When the middle finger of a prosthetic hand bends at its knuckle, this part makes the outer joint bend with it. From the knuckle's axis, with x along the straight finger and z toward its back, the outer joint lies at x = 35 mm. The part connects two 2 mm stainless pins, at (−2.77, −3.55) on the palm and at (31.41, 2.71) on the fingertip piece. It runs in 2 mm slots and must clear the 3 mm joint pins at (0, 0) and (35, 0) through 90° of bend at both joints; its centre line comes within 3.0 mm of their axes. A 25 N push on the fingertip can put 230 N of compression in it. There is no grease, and water gets in. The yearly number is 150.

The pins' positions give a length of √(34.18² + 6.26²) = 34.7 mm between eyes. With 150 a year a stamping tool wouldn't pay, so the part is laser-cut from flat sheet and its eyes are reamed. Nickel silver doesn't gall on stainless pins without grease.

At 1.5 mm thick it has 0.5 mm of play in the slots. The bar is 2 mm wide, because at 3.0 mm from a joint's axis that leaves 3.0 − 1.0 − 1.5 = 0.5 mm to the joint pin. Buckling is the risk in so slim a bar: π² × 125 GPa × 0.56 mm⁴ ÷ 34.7² gives about 575 N, 2.5 times the load.

The eyes widen to 4.2 mm round 2.03 mm holes, which leaves about 1.1 mm of metal, and 1 mm rounds lead into the bar.

The model, in build123d:

```python
"""Middle link. The origin is the centre of the eye for the palm's pin, on one flat face; X runs to the other eye, Z through the thickness, along the pins."""

import math
from collections import namedtuple
from build123d import *

Digit = namedtuple("Digit", "at roll fan pitch length width kind travel")
DIGITS = {"index": Digit((-71, -18, 20.5), -2, -5.5, 14, 29, 17.4, "finger", 90),
          "middle": Digit((-71, -18, -4), 0, 0, 14, 35, 17.4, "finger", 90),
          "ring": Digit((-70.5, -14, -25), 0, -3.5, 11.5, 29, 17.4, "finger", 90),
          "little": Digit((-70.5, -8, -44.5), 0, -6.5, 11, 26, 17.2, "little", 90),
          "thumb": Digit((-50.5, 27, 38.5), 157, -10.5, -30, 30, 17.6, "thumb", 55)}  # it closes on the index, pad to pad
LINK_PIN_D = 2
PRESS = 0.03
CRANK, CRANK_ANGLES = 4.5, (-128, 143)  # the link's pins on knuckle and distal phalanx
LINK_T = 1.5
LINK_W = 2
LINK_EYE = 4.2


def polar(radius, angle, centre=(0, 0)):
    return centre[0] + radius * math.cos(math.radians(angle)), centre[1] + radius * math.sin(math.radians(angle))


def link_length(length):
    return math.dist(polar(CRANK, CRANK_ANGLES[0]), polar(CRANK, CRANK_ANGLES[1], (length, 0)))


length = DIGITS["middle"].length

span = link_length(length)
with BuildPart() as bar:
    with BuildSketch() as plan:
        Rectangle(span, LINK_W, align=(Align.MIN, Align.CENTER))
        with Locations((0, 0), (span, 0)):
            Circle(LINK_EYE / 2)
        fillet([v for v in plan.vertices() if 0 < v.X < span], 1)
    extrude(amount=LINK_T)
    with Locations((0, 0), (span, 0)):
        Hole((LINK_PIN_D + PRESS) / 2)

result = bar.part
```
